- This wheel drives the last pinion of a servo's gear train. The two share an axis and turn together.
- Input: an 11-tooth pinion, module 0.4, 20°, shift +0.4, at 9.45 mm centres, with 2.3 mm of tooth length.
- Reduction: about 3.3:1.
- Output: a hardened 11-tooth pinion, module 0.5, shift +0.4, its tips turned to 5.325 mm over 2.0 mm.
- Room: the surfaces of the output shaft and of two screws each stand 7.7 mm from the axis.
- Peak torque 1.3 N m in both directions, a quarter of it for long spells; 380 rpm.
- Quantity: 10,000 a year.

At 1.3 N m the teeth carry 180 N (1.3 N m / 7.2 mm). They get module 0.4, a face of 2.0 mm and case-hardened 16MnCr5.

Thirty-six teeth give 3.27:1. Without shift, 11 and 36 teeth would sit at 9.4 mm. A shift of -0.28 against the pinion's +0.4 opens that to 9.45. The tips end 7.49 mm from the axis, 0.2 mm clear of shaft and screws.

The hole is drilled 4.75 mm and broached to 5.3 mm in the shape of the pinion's own teeth. They bear 0.275 mm deep, so 518 N at a radius of 2.51 mm on 5.4 mm² gives about 95 MPa. A smooth press fit would have to carry all of that by friction. Here the 0.025 mm of interference at the tips only keeps the pair together.

The wheel is turned, broached, hobbed, hardened and ground flat.

The part in CadQuery (millimetres):

```python
"""Third wheel."""

import math
import cadquery as cq


class Teeth:
    def __init__(self, module, count, shift, backlash, angle=20):
        self.module = module
        self.count = count
        self.shift = shift
        self.backlash = backlash
        self.angle = angle


THIRD_WHEEL = Teeth(0.4, 36, -0.28, 0.015)
THIRD_PINION = Teeth(0.5, 11, 0.4, 0.012)
THIRD_FACE = 2
THIRD_SPIGOT = 5.3
FLANK_PLAY = 0.01
ROOT_PLAY = 0.1


def tip_d(teeth):
    return teeth.module * (teeth.count + 2 + 2 * teeth.shift)


def root_d(teeth):
    return teeth.module * (teeth.count - 2.5 + 2 * teeth.shift)


def toothed(teeth, outside=None):
    """An involute outline with one tooth on +x; outside cuts the tips down."""
    angle = math.radians(teeth.angle)
    base = teeth.module * teeth.count / 2 * math.cos(angle)
    root, tip = root_d(teeth) / 2, (outside or tip_d(teeth)) / 2
    thickness = math.pi / 2 + 2 * teeth.shift * math.tan(angle) - teeth.backlash / teeth.module

    def flank_point(r, turn, side):
        roll = math.acos(min(base / r, 1))
        a = turn + side * (thickness / teeth.count + math.tan(angle) - angle - math.tan(roll) + roll)
        return (r * math.cos(a), r * math.sin(a))

    foot = root + teeth.module / 4
    start, pitch = max(base, foot), math.tau / teeth.count
    radii = [start + (tip - start) * (k / 4) ** 1.5 for k in range(5)]
    outline = cq.Workplane("XY").moveTo(*flank_point(foot, 0, -1))
    for turn in (k * pitch for k in range(teeth.count)):
        rising = [flank_point(r, turn, -1) for r in radii]
        falling = [flank_point(r, turn, 1) for r in reversed(radii)]
        if foot < base:
            outline = outline.lineTo(*rising[0])
        outline = (
            outline.spline(rising[1:], includeCurrent=True)
            .threePointArc(flank_point(tip, turn, 0), falling[0])
            .spline(falling[1:], includeCurrent=True)
        )
        if foot < base:
            outline = outline.lineTo(*flank_point(foot, turn, 1))
        outline = outline.threePointArc(
            flank_point(root, turn + pitch / 2, 0), flank_point(foot, turn + pitch, -1)
        )
    return outline.close()


def hub_drill(mate):
    """The stock drill that clears a pinion's roots."""
    return round(20 * (root_d(mate) + ROOT_PLAY)) / 20


def hub_splines(mate, spigot_d):
    """What the broach cuts: the pinion's turned-down teeth, with play at the flanks."""
    broach = Teeth(mate.module, mate.count, mate.shift, mate.backlash - FLANK_PLAY, mate.angle)
    return toothed(broach, spigot_d)


teeth = THIRD_WHEEL
face = THIRD_FACE
mate = THIRD_PINION
spigot_d = THIRD_SPIGOT

result = (
    toothed(teeth)
    .extrude(face)
    .faces(">Z")
    .workplane(origin=(0, 0, face))
    .hole(hub_drill(mate))
    .cut(hub_splines(mate, spigot_d).extrude(face))
)
```
